We need the top cover of a see-through hobby servo, 500,000 a year. In mm, x from the output axis toward the motor, z from the base; points are x/z.

It holds the servo in a 20.5×9 bay by two 1.8 holes, 23.5 apart about x 5.75, underside z 13.3. There it meets the case, 20×8.5, with 0.79 peg seats at x −3 and 14.5, y ±3, and 1.1×0.45 catches at 6.8/10.32, which stand in side slots 2.7 wide, 1.1 deep and open from there down to z 8.9.

The output gear's 4.2 journal rises from a 4.8 shoulder at z 20.45 to 22.1 and pushes 22 N sideways. Its wheel, radius 3.2, ends at z 18.9. Its 40° tab, radius 2.95 and up to z 20.35, must stop 100° either side of −x. Pins of 0.7 and 0.8 end at 8.14/17.5 and 4.22/19.95; the second pushes 16 N. Their gears end at 13.8 and 18.9, the second in a pinion of radius 1.6. Wheels of radius 3.42 and 3.03 end at 0/13.9 and 4.22/15.7.

The journal's load decides the tower. Over a bore 1.2 mm long, of which the lead-in takes 0.15 mm, 22 N is 22 / (4.2 x 1.05) = 5 MPa, so the cover itself can be the bearing, bored 4.25 mm. The part is injection moulded in clear polycarbonate, 1.05 mm thick in walls, roof and ears, and thinned to about 0.7 mm beside the wheel of 3.42 mm radius.

The tab is 40 degrees wide and has to turn 100 degrees each way, which leaves 120 degrees for a fixed block. That one block forms both stops, and it also backs the seat of the loaded pin.

A boss hangs down to z 13.9 to hold the gear on the 0.7 mm pin with 0.1 mm of play, and carries that pin's blind seat. Four pegs locate the cover. Two hasps 4.1 mm long, flush with the side walls so that they pass the bay, snap over the catches. The ears are half discs, 28.4 mm over their ends.

The model, in build123d:

```python
"""Gear cover."""

import math
from build123d import *

LENGTH = 20.0  # at the upper seam
WIDTH = 8.5
CORNER_R = 1.0
INSIDE_R = 0.3
EDGE_R = 0.2
WALL = 1.05  # the shop fills polycarbonate from 1 mm; scooped out where a gear needs room
DRAFT = 0.6
LEAD_IN, SMALL_LEAD_IN = 0.15, 0.1
MID_X = (LENGTH - WIDTH) / 2
UPPER_SEAM = 13.3
ROOF = 17.8
CEILING = ROOF - WALL
TOWER_R, TOWER_TOP, TOWER_EDGE = 4.1, 21.7, 0.5
LOBE_R, LOBE_TOP, LOBE_EDGE = 2.75, 20.4, 0.4
PIN_BOSS_D, PIN_BOSS_TOP = 1.8, 18.8
EAR_T, EAR_W = WALL, 8.4
MOUNT_PITCH, MOUNT_D = 23.5, 1.8  # mounting holes of the 3.7 g servo bay
PEG_INSET = 1.25
PEGS = [(MID_X + i * (LENGTH / 2 - PEG_INSET), j * (WIDTH / 2 - PEG_INSET)) for i in (-1, 1) for j in (-1, 1)]
PEG_D = 0.8
PEG_L = 1.2
COVER_COLUMN_D = 1.6
HASP_W, EYE_W, EYE_L, HASP_BAR = 2.5, 1.2, 1.2, 1.1
UPPER_HASP_X, UPPER_HASP_L = 6.8, 4.1
HASP_PLAY = 0.05
HASP_LEAD_IN = 0.3
STAGES = [
    (0.2, 3.7, (8, 0.4, 1.06), (29, -0.4, 3.08)),
    (0.2, 3.9, (8, 0.4, 1.06), (31, -0.4, 3.28)),
    (0.25, 4.2, (8, 0.4, 1.33), (25, -0.09, 3.42)),
    (0.25, 4.2, (11, 0.35, 1.71), (22, -0.04, 3.03)),
    (0.275, 4.2, (9, 0.35, 1.6), (21, -0.07, 3.2)),
]
CENTRE_PLAY = 0.02  # teeth, bores, pilots, pin seats and pegs need precision moulds, good to 0.01
CENTRES = [centres + CENTRE_PLAY for _, centres, _, _ in STAGES]
PIN_B_X = CENTRES[2]
PIN_A_X = PIN_B_X + CENTRES[1]
GEAR_LEVELS = [(11.3, 11.9, 13.8), (12.1, 12.9, 14.1), (13.1, 13.9, 15.8), (14.1, 15.7, 18.9)]
END_PLAY = 0.1
LOBE_CEILING = GEAR_LEVELS[3][2] + END_PLAY
PIN_A_D, PIN_A_FOOT, PIN_A_LENGTH = 0.7, 9.5, 8  # hardened pins, captive between blind seats
PIN_B_D, PIN_B_FOOT, PIN_B_LENGTH = 0.8, 9.95, 10  # at stall its upper end bears on the cover with 26 MPa
PIN_SEAT_PLAY, PIN_END_PLAY = 0.01, 0.05  # a push fit, as a pressed pin would craze greased polycarbonate
HANGER_D = 2.2
HANGER_OFFSET = 0.45
TIP_GAP = 0.12  # between a wheel and the scoop round it
BEARING_LENGTH = 1.2  # in the tower
TOWER_CEILING = TOWER_TOP - BEARING_LENGTH
JOURNAL_D = 4.2
JOURNAL_PLAY = 0.05
TRAVEL, OVERTRAVEL = 90, 10  # driven to each side, and from there to the stop
STOP_TAB_ANGLE = 40
STOP_R = 2.5
SLOPE = math.tan(math.radians(DRAFT))
UPPER_HASPS = (UPPER_HASP_X, WIDTH / 2, UPPER_SEAM, UPPER_HASP_L)  # x, the side wall's y, the seam's z, length
SCOOPS = [wheel[2] + TIP_GAP for _, _, _, wheel in STAGES]


def level(z):
    return Plane.XY.offset(z)


def case_outline(z, grow, radius):
    """The case's rounded rectangle at height z, grown by so much a side."""
    with BuildSketch(level(z)) as outline:
        with Locations((MID_X, 0)):
            RectangleRounded(LENGTH + 2 * grow, WIDTH + 2 * grow, radius)
    return outline.sketch


def discs(z, d, places):
    with BuildSketch(level(z)) as circles:
        with Locations(*places):
            Circle(d / 2)
    return circles.sketch


def pads(z, length, width, places):
    with BuildSketch(level(z)) as rectangles:
        with Locations(*places):
            Rectangle(length, width)
    return rectangles.sketch


def polar(r, degrees):
    return r * math.cos(math.radians(degrees)), r * math.sin(math.radians(degrees))


def sector(z, r0, r1, middle, angle):
    """A piece of a ring about the output axis."""
    turns = (middle - angle / 2, middle, middle + angle / 2)
    with BuildSketch(level(z)) as ring:
        with BuildLine():
            inner = ThreePointArc(*(polar(r0, a) for a in turns))
            outer = ThreePointArc(*(polar(r1, a) for a in turns))
            Line(inner @ 0, outer @ 0)
            Line(inner @ 1, outer @ 1)
        make_face()
    return ring.sketch


def rims(part, z, d):
    """The circular edges of diameter d at height z."""
    return [e for e in part.edges().filter_by(GeomType.CIRCLE) if abs(e.arc_center.Z - z) < 1e-3 and abs(2 * e.radius - d) < 0.02]


def gear_cover_skin():
    with BuildPart() as skin:
        extrude(case_outline(UPPER_SEAM, 0, CORNER_R), amount=ROOF - UPPER_SEAM, taper=DRAFT)
        fillet(skin.edges().group_by(Axis.Z)[-1], EDGE_R)
        # Tower, lobe over pin B, boss over pin A
        for x, radius, top, edge in ((0, TOWER_R, TOWER_TOP, TOWER_EDGE), (PIN_B_X, LOBE_R, LOBE_TOP, LOBE_EDGE), (PIN_A_X, PIN_BOSS_D / 2, PIN_BOSS_TOP, EDGE_R)):
            with BuildPart() as boss:
                extrude(discs(CEILING, 2 * radius, [(x, 0)]), amount=top - CEILING, taper=DRAFT)
                fillet(boss.edges().group_by(Axis.Z)[-1], edge)
        # Ears
        with BuildPart() as ears:
            with BuildSketch(level(UPPER_SEAM)):
                with Locations((MID_X, 0)):
                    SlotCenterToCenter(LENGTH, EAR_W)
            extrude(amount=EAR_T, taper=DRAFT)
            fillet(ears.edges().group_by(Axis.Z)[-1], EDGE_R)
        # Their roots are rounded along the end walls
        for way in (-1, 1):
            with BuildSketch(Plane.XZ):
                with Locations((MID_X + way * (LENGTH / 2 - EAR_T * SLOPE), UPPER_SEAM + EAR_T)):
                    Rectangle(2 * EDGE_R, 2 * EDGE_R)
                    with Locations((way * EDGE_R, EDGE_R)):
                        Circle(EDGE_R, mode=Mode.SUBTRACT)
            extrude(amount=WIDTH / 2 - CORNER_R, both=True)
    return skin.part


def room(z, grow, depth):
    """The hollow of a case part from its rim at z, with a rounded floor."""
    with BuildPart() as hollow:
        extrude(case_outline(z, grow - WALL, INSIDE_R), amount=depth, taper=DRAFT)
        fillet(hollow.edges().group_by(Axis.Z)[-1 if depth > 0 else 0], EDGE_R)
    return hollow.part


def pegs(z, way):
    """A cover's four pegs, from its rim at z."""
    with BuildPart() as pins:
        extrude(discs(z, PEG_D, PEGS), amount=way * PEG_L)
        chamfer(pins.edges().group_by(Axis.Z)[-1 if way > 0 else 0], LEAD_IN)
    return pins.part


def hasp_eye(x, side, seam, length):
    """The opening of the hasp on the +Y wall."""
    with BuildPart() as eye:
        with Locations((x, side - WALL - HASP_PLAY, seam - length + HASP_BAR)):
            Box(EYE_W, 2 * WALL, EYE_L, align=(Align.CENTER, Align.MIN, Align.MIN))
    return eye.part


def hasps(x, side, seam, length):
    """Two hasps that hang from a rim, flush with the side walls."""
    with BuildPart() as straps:
        extrude(pads(seam, HASP_W, WALL, [(x, side - WALL / 2)]), amount=-length, taper=DRAFT)
        chamfer(straps.edges().group_by(Axis.Z)[0].sort_by(Axis.Y)[:3], HASP_LEAD_IN)
        add(hasp_eye(x, side, seam, length), mode=Mode.SUBTRACT)
        mirror(about=Plane.XZ)
    return straps.part


output, pin_a, pin_b = (0, 0), (PIN_A_X, 0), (PIN_B_X, 0)
with BuildPart() as cover:
    add(gear_cover_skin())
    extrude(discs(UPPER_SEAM, MOUNT_D, [(MID_X + i * MOUNT_PITCH / 2, 0) for i in (-1, 1)]), amount=EAR_T, mode=Mode.SUBTRACT)
    # Room for the gears, and corner columns with the pegs that locate it on the middle case
    add(room(UPPER_SEAM, 0, CEILING - UPPER_SEAM), mode=Mode.SUBTRACT)
    extrude(discs(CEILING, COVER_COLUMN_D, PEGS), amount=UPPER_SEAM - CEILING, taper=DRAFT)
    add(pegs(UPPER_SEAM, -1))
    for radius, top in ((SCOOPS[2], GEAR_LEVELS[2][1] + 2 * END_PLAY), (SCOOPS[4], LOBE_CEILING), (TOWER_R - WALL, TOWER_CEILING)):
        extrude(discs(top, 2 * radius, [output]), amount=UPPER_SEAM - top, taper=-DRAFT, mode=Mode.SUBTRACT)
    extrude(discs(CEILING, 2 * (LOBE_R - WALL), [pin_b]), amount=LOBE_CEILING - CEILING, taper=DRAFT, mode=Mode.SUBTRACT)
    # Plain bearing of the output gear
    extrude(discs(TOWER_CEILING, JOURNAL_D + JOURNAL_PLAY, [output]), amount=BEARING_LENGTH, mode=Mode.SUBTRACT)
    chamfer(rims(cover, TOWER_CEILING, JOURNAL_D + JOURNAL_PLAY), LEAD_IN)
    # One block is both end stops, and backs the seat of pin B
    block = 2 * (180 - TRAVEL - OVERTRAVEL) - STOP_TAB_ANGLE
    extrude(sector(LOBE_CEILING, STOP_R, TOWER_R - WALL / 2, 0, block), amount=TOWER_CEILING - LOBE_CEILING, dir=(0, 0, 1))
    # Boss that holds the first gear down, set aside to clear the fourth, and the seats of both pins
    hanger = GEAR_LEVELS[0][2] + END_PLAY
    extrude(discs(hanger, HANGER_D, [(PIN_A_X + HANGER_OFFSET, 0)]), amount=CEILING - hanger)
    for place, d, mouth, end in ((pin_a, PIN_A_D, hanger, PIN_A_FOOT + PIN_A_LENGTH), (pin_b, PIN_B_D, LOBE_CEILING, PIN_B_FOOT + PIN_B_LENGTH)):
        extrude(discs(mouth, d + PIN_SEAT_PLAY, [place]), amount=end + PIN_END_PLAY - mouth, mode=Mode.SUBTRACT)
        chamfer(rims(cover, mouth, d + PIN_SEAT_PLAY), SMALL_LEAD_IN)
    add(hasps(*UPPER_HASPS))

result = cover.part
```
